All floor cables and the air hose of a robot arm plug in at the back of its base. This part carries the sockets and closes the opening there. Datum: the opening's centre, seen from outside, x right and y up.

- Opening 230 × 80, corner radius 12, in a flat machined face about 300 wide. The floor is 70 below the datum.
- M6 threads in that face at (±128, ±48). A foam gasket lies between.
- Power socket: cutout 113 × 36, flange 140 × 43, four M4 screws on 130 × 32. Its flange is 4 thick and the screws are 8 long.
- One M25 signal socket, collar 32, nut 30 across flats.
- One M16 tool socket and one M16 air fitting, collars 23, nuts 20 across flats.
- Everything behind must pass through the opening.
- Sockets are changed from outside, in a dusty hall. 400 a year.

Four connectors have to share a 230 × 80 opening, so I start with the largest. The power socket sits at (45, −10), where its flange ends at x = 115. The signal socket at (−46, −10) leaves 5 mm between collar and flange. The tool socket and air fitting stand one above the other at x = −88, 35 apart, which leaves 12 between collars.

The plate is laser-cut from S235, 280 × 120, and overlaps the opening by 25 at the sides and 20 above and below for the gasket. Its lower edge stays 10 off the floor. Four 7 mm holes take the M6 screws.

The thickness is 4 mm so that the power socket's M4 screws get one diameter of thread in the plate itself. They then need no nuts behind, and the socket comes off from outside. The three round socket holes are 0.4 over their threads. Only the M4 holes need drilling and tapping after the laser.

The model, in FreeCAD:

```python
"""Connector plate."""

import FreeCAD as App
import Part
from FreeCAD import Vector

MIDDLE = (0, 0)


def corners(u, v, about=MIDDLE):
    return [(about[0] + a * u, about[1] + b * v) for a, b in ((1, 1), (-1, 1), (-1, -1), (1, -1))]


PANEL = (280, 120)
PANEL_THICK = 4
PANEL_HOLES = corners(128, 48)
POWER_SOCKET, SIGNAL_SOCKET, TOOL_SOCKET, AIR_SOCKET = (45, -10), (-46, -10), (-88, 15), (-88, -20)
POWER_CUTOUT, SIGNAL_HOLE, TOOL_HOLE, AIR_HOLE = (113, 36), 25, 16, 16  # the power socket is a heavy-duty housing of size 24B
POWER_TAPS = corners(65, 16, POWER_SOCKET)


def rounded_box(size, r, height, at=MIDDLE, z=0):
    """A box centred on at, standing on z, with its upright edges rounded."""
    box = Part.makeBox(size[0], size[1], height, Vector(at[0] - size[0] / 2, at[1] - size[1] / 2, z))
    return box.makeFillet(r, [e for e in box.Edges if e.BoundBox.ZLength > height / 2])


holes = [
    (7, PANEL_HOLES),
    (SIGNAL_HOLE + 0.4, [SIGNAL_SOCKET]),
    (TOOL_HOLE + 0.4, [TOOL_SOCKET]),
    (AIR_HOLE + 0.4, [AIR_SOCKET]),
    (4, POWER_TAPS),
]
corner = 8

piece = rounded_box(PANEL, corner, PANEL_THICK)
cuts = [rounded_box(POWER_CUTOUT, 3, PANEL_THICK + 2, POWER_SOCKET, -1)]
for d, places in holes:
    for x, y in places:
        cuts.append(Part.makeCylinder(d / 2, PANEL_THICK + 2, Vector(x, y, -1)))

result = piece.cut(cuts)
Part.show(result)
```
